Design the shaft of a drone's propeller motor. It holds the rotating bell on its two bearings, and keeps the propeller's lift from pulling the bell off. Drive torque passes from the bell straight to the propeller, so the shaft doesn't transmit it.

Stack along the axis, measured down from the bell's seat for the shaft's upper end:
- bell, 0 to 8.5 mm, bore 14.95 mm, press fit
- bearing 6002, 8.5 to 17.5 mm, bore 15 mm
- spacer, 17.5 to 27.5 mm
- bearing 6002, 27.5 to 36.5 mm

Above the seat the bell has a recess, 19.4 mm across and 2 mm deep. Below, an M6 x 12 screw with a washer 18 mm across and 1.6 mm thick must clamp the whole stack. Lift is 285 N at most, speed 4,000 rpm. Water and spray can reach the lower end. Annual quantity is 2,400.

Bearings want a round, accurate seat and the lower end gets wet, so the shaft is 420 stainless, turned and then ground.

One ground diameter of 14.99 mm serves the whole length. It slides into the 15 mm bearings and presses into the bell's 14.95 mm bore with 0.04 mm of interference.

A head, 19 mm across and 2 mm high, fills the recess in the bell and ends flush with it. Lift pushes the bell against this head, so it doesn't depend on the press fit.

Under the head the shaft is 36 mm long, 0.5 mm less than the stack. The washer therefore meets the lower bearing before the shaft's end, and the screw really clamps the inner rings and spacer. The M6 thread is 13 mm deep; the screw uses about 10. A chamfer 1 mm long leads the shaft into the bearings.

The model, in build123d:

```python
"""Motor shaft. z points up; the bell's seat, from which the brief measures down, lies at z = 92.5."""

from build123d import *

PITCH = {3: 0.5, 4: 0.7, 5: 0.8, 6: 1, 8: 1.25}
SHAFT_D = 15
BEARING_ZS = (56, 75)
JOURNAL_D = SHAFT_D - 0.01
BELL_PILOT_TOP = 94.5
SHAFT_HEAD_D, SHAFT_HEAD_Z, SHAFT_END, SHAFT_THREAD = 19, 92.5, BEARING_ZS[0] + 0.5, 13
SHAFT_PROFILE = [(SHAFT_D - 1, SHAFT_END), (JOURNAL_D, SHAFT_END + 1), (JOURNAL_D, SHAFT_HEAD_Z), (SHAFT_HEAD_D, SHAFT_HEAD_Z), (SHAFT_HEAD_D, BELL_PILOT_TOP - 0.4), (SHAFT_HEAD_D - 0.8, BELL_PILOT_TOP)]
MAX = (Align.CENTER, Align.CENTER, Align.MAX)


def half_section(outside, inside=None):
    """Half the section of a round piece about z, from rising lists of (diameter, z)."""
    inside = inside or [(0, outside[0][1]), (0, outside[-1][1])]
    with BuildSketch(Plane.XZ) as section:
        Polygon(*dict.fromkeys((d / 2, z) for d, z in outside + inside[::-1]), align=None)
    return section.sketch


def tapped_hole(d, depth, pitch=None):
    """A blind thread down from each current location, drilled three pitches deeper."""
    pitch = pitch or PITCH[d]
    Cylinder(d / 2, depth, align=MAX, mode=Mode.SUBTRACT)
    Cylinder((d - pitch) / 2, depth + 3 * pitch, align=MAX, mode=Mode.SUBTRACT)


with BuildPart() as shaft:
    revolve(half_section(SHAFT_PROFILE), Axis.Z)
    with Locations(Pos(0, 0, SHAFT_END) * Rot(180, 0, 0)):
        tapped_hole(6, SHAFT_THREAD)

result = shaft.part
```
